- Shows a motor's printed code where a fitter can read it from the front and from above.
- Sticks to the front of a painted metal connector box, over the edge between two faces. The lower face leans back 3° from upright and is 17 mm high. The upper one rises at 38° from level, 16.2 mm long. The edge between them has a radius of 5.
- Across, at least 35 mm is flat before the box's rounded corners begin.
- Oil and coolant mist; the box gets about as warm as the motor's frame, 110 °C.
- One a motor, 12,000 a year.

Paper would soak up coolant, so the label is self-adhesive polyester, 0.2 thick, cut on a steel-rule die. Its adhesive is an acrylic rated for at least 110 °C; a rubber-based one would soften and let the ends creep.

It is 30 wide, which keeps both sides at least 2.5 mm from the rounded corners, where an edge would lift first. From the edge it runs 14 down the front and 15.5 up the slope. That stops 3 mm above the box's foot and 0.7 short of the slope's upper end.

Between the two faces it turns through 49°. Stiff film would spring back from a sharp fold, so it follows the box's radius of 5 and is laid on warm. A single label over both faces leaves no joint at the edge for oil to creep under.

The part in build123d (millimetres):

```python
"""Code label. Lies over the box's brow, the edge between the two faces.

z is up from the box's foot, and y to the rear from a line 35 behind the foot of its front; x = 0 is the label's middle.
"""

import math
from build123d import *

LABEL_T = 0.2
BOX_FRONT = 35
BOX_R = 4
BOX_END_DRAFT = 3
BROW_H = 17
BROW_SLOPE = 38
CODE_W, CODE_DOWN, CODE_UP = 30, 14, 15.5


def tan(degrees):
    return math.tan(math.radians(degrees))


def polar(r, degrees):
    return r * math.cos(math.radians(degrees)), r * math.sin(math.radians(degrees))


BROW = (-BOX_FRONT + BROW_H * tan(BOX_END_DRAFT), BROW_H)

brow = Vector(*BROW)
with BuildPart() as label:
    with BuildSketch(Plane.YZ):
        with BuildLine():
            FilletPolyline(brow - Vector(*polar(CODE_DOWN, 90 - BOX_END_DRAFT)), brow, brow + Vector(*polar(CODE_UP, BROW_SLOPE)), radius=BOX_R + 1)
            offset(amount=LABEL_T, side=Side.LEFT)
        make_face()
    extrude(amount=CODE_W / 2, both=True)

result = label.part
```
